When a substation cable is earthed, a copper strip ties its three phases together. This part connects the strip to the pair of moving blades in one phase.

The datum lies midway between the two blades, on their centre line.

- Blades: 31.75 mm wide, edges rounded by 1.5 mm, with inner faces 41.3 mm apart. Two M8 bolts clamp them against the part, 11 mm to either side of the datum along the blades.
- Strip: 38.1 mm wide and 9.5 mm thick. It crosses the blades at their edges, 15.9 mm from the datum, and is held by one M10 screw on the middle line that reaches 18 mm in.
- Current: 31.5 kA for 4 s, 80 kA peak, shared by both blades.
- It swings with the blades through 95° and snaps home onto a damper. Dry indoor air.
- Three per switch, 1,500 a year.

A plain copper block does everything here: it keeps the blades apart, conducts, and takes the strip's screw. It is sawn from 38.1 x 25.4 mm bar, milled to 41.3 mm between the blades, drilled, tapped and silvered.

Its 38.1 mm along the blades matches the strip's width, so the strip's whole width lies on it. Beside its rounded edge, each blade touches 38.1 x 23.9 less two holes, or 797 mm². With half the fault current, that is 15,750 / 797 = 20 A/mm².

The block is flush with the blades' edges on the strip's side and ends 6.35 mm short of their other edges.

The M10 thread crosses between the two 8.5 mm bolt holes and leaves 1.75 mm of copper beside each. It runs through all 25.4 mm, which gives the screw its 18 mm of thread in soft metal.

The model, in build123d:

```python
"""Earthing spacer. Copper block that joins a pair of blades to the shorting strip."""

from build123d import *

ZERO = Vector(0, 0)
THREAD_PITCH = {3: 0.5, 4: 0.7, 5: 0.8, 6: 1, 8: 1.25, 10: 1.5, 12: 1.75, 16: 2}
BAR_WIDE = 41.275
BLADE_WIDE = 31.75
BLADE_BORE = 8.5
SPACER_BLOCK = (38.1, 25.4)
SPACER_BOLTS = (-11, 11)


def holes(diameter, places, datum=ZERO):
    """Through holes along z."""
    with Locations(*[Vector(p) - datum for p in places]):
        Hole(diameter / 2)


def blind(diameter, depth, places):
    """Holes from each place down its own z axis."""
    with Locations(*places):
        Cylinder(diameter / 2, depth, align=HANGING, mode=Mode.SUBTRACT)


def tapped(size, depth, places):
    blind(size, depth, places)
    blind(round(size - THREAD_PITCH[size], 1), depth + 3 * THREAD_PITCH[size], places)


def facing(origin, normal):
    return Location(Plane(origin=origin, z_dir=normal))


HANGING = (Align.CENTER, Align.CENTER, Align.MAX)

with BuildPart() as block:
    with Locations((0, (SPACER_BLOCK[1] - BLADE_WIDE) / 2)):
        Box(*SPACER_BLOCK, BAR_WIDE)
    holes(BLADE_BORE, [(at, 0) for at in SPACER_BOLTS])
    tapped(10, SPACER_BLOCK[1], [facing((0, -BLADE_WIDE / 2, 0), (0, -1, 0))])

result = block.part
```
